- Covers the electronics at the open end of a robot's elbow. It is taken off for repairs and to free the brake by hand.
- Datum: the joint's axis, and the plane square to it through the centre of the housing's rim; x points to the rim's high side.
- Rim: 116 mm outside, 109 mm inside, sloping at 22.5°.
- A foam gasket, 3 mm thick, lies on the rim and seals when squeezed to 2 mm.
- Supports: four posts with M3 threads. Two at x 35.4, y ±35.4 mm have their tops 22.6 mm up; two at x -35.4, y ±35.4 mm have theirs 12.1 mm up.
- Screws: four M3x6 with button heads, on nylon sealing washers 7 mm wide and 0.5 mm thick.
- Contents: cable ties up to 19 mm high near x 29, and a solenoid 30 mm beside the axis, whose button stands 15.1 mm high when powered and 17.7 mm with the brake on.
- IP54, knocks from people and timber; no sharp edges.
- 5,000 a year.

People will bump into this cover, so it should be tough, rounded and light: PC-ABS, injection moulded, with a 2.2 mm wall. The mould parts on the sloping rim, and the sides have 3° of draft.

The posts set the height, not the foam. At each screw a notch 7.5 mm wide sinks into the cap, and its 2.2 mm floor rests on the post. That stops the cap 2 mm above the rim, with the gasket squeezed by a third however hard the screws are turned. The notches open outward, so they draw from the mould with the rest and sink the screw heads into the cap's outline.

A skirt hangs 2.5 mm below the rim's edge and shields the foam from splashes.

The crown is an arc of 450 mm radius that falls away from the high side. It follows the sloping rim and clears the cable ties. Its outer edge is rounded to 9 mm.

People also touch the notches and the skirt. Left without a radius, the notches' upper edges would be sharp, and the skirt's lower edge would come to a keen 67.5° on the low side. So the notches' upper edges are rounded to 1 mm and the skirt's outer edge to 0.5 mm. The mould's core side forms the round under the skirt, and the two halves meet just above it. The outer edge of each notch's floor, where it meets the cap's side, is still sharp as drawn; before the mould is made, it must be rounded to 0.5 mm too.

The model, in CadQuery:

```python
"""Medium cap. The origin lies on the joint's axis, 38 mm below the brief's datum; x and z point the same way."""

from math import cos, radians, sin, tan
import cadquery as cq

CAP_WALL, CAP_DRAFT, CAP_EDGE, CAP_SKIRT, CAP_NOTCH = 2.2, 3, 9, 2.5, 7.5
NOTCH_EDGE, SKIRT_EDGE = 1, 0.5  # radii of the notches' upper edges and of the skirt's outer edge
GASKET_GAP = 2
PLATE_FLANGE, PLATE_SPIGOT = 4, 3.5  # rear plate
BOARD = 1.6
BOARD_POST = 13
TOP_POST = 6
BRACKET = 1.5
CLEARANCE = {3: 3.4, 4: 4.5, 5: 5.5, 6: 6.6, 8: 8.5}


def joint_size(j):
    """A joint's own frame: origin where its axis meets the port's, z toward the cap, the port along x. Stacks up the inside from the output."""
    j.bearing_z = j.ring_z + j.ring_w
    j.brim_z = j.bearing_z + j.bearing_w
    j.web_z = j.brim_z + j.brim_w
    j.floor_z = j.web_z + j.web
    j.stack_z = j.floor_z + 1.5 + j.coil
    j.lead_z = j.stack_z + j.stack + j.coil
    j.barrel_z = j.lead_z + 1.5 + PLATE_SPIGOT
    j.plate_z = j.barrel_z + PLATE_FLANGE
    j.board_z = j.plate_z + BOARD_POST
    j.deck_z = j.board_z + BOARD
    j.posts = [polar(j.r - 8, angle) for angle in j.post_angles]
    return j


def polar(r, angle):
    return r * cos(radians(angle)), r * sin(radians(angle))


class MEDIUM:
    r, rim, slant, top, dome, apex = 58, 38, 22.5, 72, 450, 65
    post_angles = (45, -45, 135, -135)
    ring_z, ring_w, bearing_w, brim_w, web = -56, 10, 21, 3, 8
    stack, coil, front_post, back_post = 19, 4, 15, 12


def notch_outline(at, z, width, reach=40):
    """A round-ended slot from a point radially outward."""
    r = width / 2
    return (
        cq.Workplane(cq.Plane(origin=(*at, z), xDir=(*at, 0), normal=(0, 0, 1)))
        .moveTo(0, -r)
        .lineTo(reach, -r)
        .lineTo(reach, r)
        .lineTo(0, r)
        .threePointArc(polar(r, 135), (-r, 0))
        .threePointArc(polar(r, 225), (0, -r))
        .close()
        .val()
    )


def rim_plane(j, above=0):
    slant = radians(j.slant)
    return cq.Plane(origin=(0, 0, j.rim + above), xDir=(cos(slant), 0, sin(slant)), normal=(-sin(slant), 0, cos(slant)))


def rim_ellipse(j, r, above=0):
    """The slanted section of a cylinder about the joint's axis."""
    return cq.Workplane(rim_plane(j, above)).ellipse(r / cos(radians(j.slant)), r).val()


def post_length(j, post):
    return j.back_post if post[0] < -1 else j.front_post


def post_top(j, post):
    """Where the cap rests on a post; the two at the port side also carry the cable bracket."""
    return j.deck_z + post_length(j, post) + (BRACKET + TOP_POST if post in j.posts[:2] else 0)


def cap_dome(j, wall):
    """The drafted wall under a crowned top that falls away from the port, less the screw notches; with a wall, the room inside."""
    slope, low = tan(radians(CAP_DRAFT)), -10
    foot = j.r + 0.8 - wall + (j.rim - low) * slope
    spine_z = j.top - 1.6 * j.dome
    start, middle, end = (
        (j.apex + x, j.top - j.dome + z) for x, z in (polar(j.dome - wall, angle) for angle in (80, 97.5, 115))
    )
    cone = cq.Solid.makeCone(foot, foot - 120 * slope, 120).moved(
        cq.Location((j.r * slope * tan(radians(j.slant)), 0, low), (0, 0, 1), 20)
    )
    dome = (
        cq.Workplane("XZ")
        .moveTo(*start)
        .threePointArc(middle, end)
        .lineTo(end[0], 6 * low)
        .lineTo(start[0], 6 * low)
        .close()
        .revolve(30, (0, spine_z), (1, spine_z))
        .rotate((0, 0, spine_z), (1, 0, spine_z), -15)
        .intersect(cone)
        .faces(">Z")
        .edges()
        .fillet(CAP_EDGE - wall)
    )
    dome = dome.intersect(cq.Workplane(rim_plane(j, -CAP_SKIRT if wall else 0)).rect(300, 300).extrude(150))
    for post in j.posts:
        floor = post_top(j, post) + CAP_WALL - wall
        dome = dome.cut(cq.Solid.makeLoft(
            [notch_outline(post, floor + h, CAP_NOTCH + 1.6 * wall + 2 * h * slope, 15) for h in (0, 20)]
        ))
    if not wall:  # the crown's short edges are the notches' round ends; the rounding runs on down their sides
        dome = dome.faces("%REVOLUTION").edges().filter(lambda edge: edge.Length() < 2 * CAP_NOTCH).fillet(NOTCH_EDGE)
    return dome


def cap_skin(j):
    skirt = cq.Solid.makeLoft(
        [rim_ellipse(j, j.r + out, above) for out, above in ((2.6, -CAP_SKIRT), (2.55, 1.8), (1.9, 3.3), (0.2, 4.6))], True
    )
    return (
        cq.Workplane(obj=skirt)
        .faces(cq.selectors.DirectionMinMaxSelector(rim_plane(j).zDir, directionMax=False))
        .edges()
        .fillet(SKIRT_EDGE)
        .union(cap_dome(j, 0))
    )


def cap_room(j):
    mouth = cq.Solid.makeLoft(
        [rim_ellipse(j, j.r + 1, -CAP_SKIRT), rim_ellipse(j, j.r + 0.4, GASKET_GAP / cos(radians(j.slant)))]
    )
    return cq.Workplane(obj=mouth).union(cap_dome(j, CAP_WALL))


j = joint_size(MEDIUM)

piece = cap_skin(j).cut(cap_room(j))
for post in j.posts:
    piece = piece.cut(
        cq.Workplane("XY", origin=(*post, post_top(j, post))).circle(CLEARANCE[3] / 2).extrude(CAP_WALL)
    )

result = piece
```
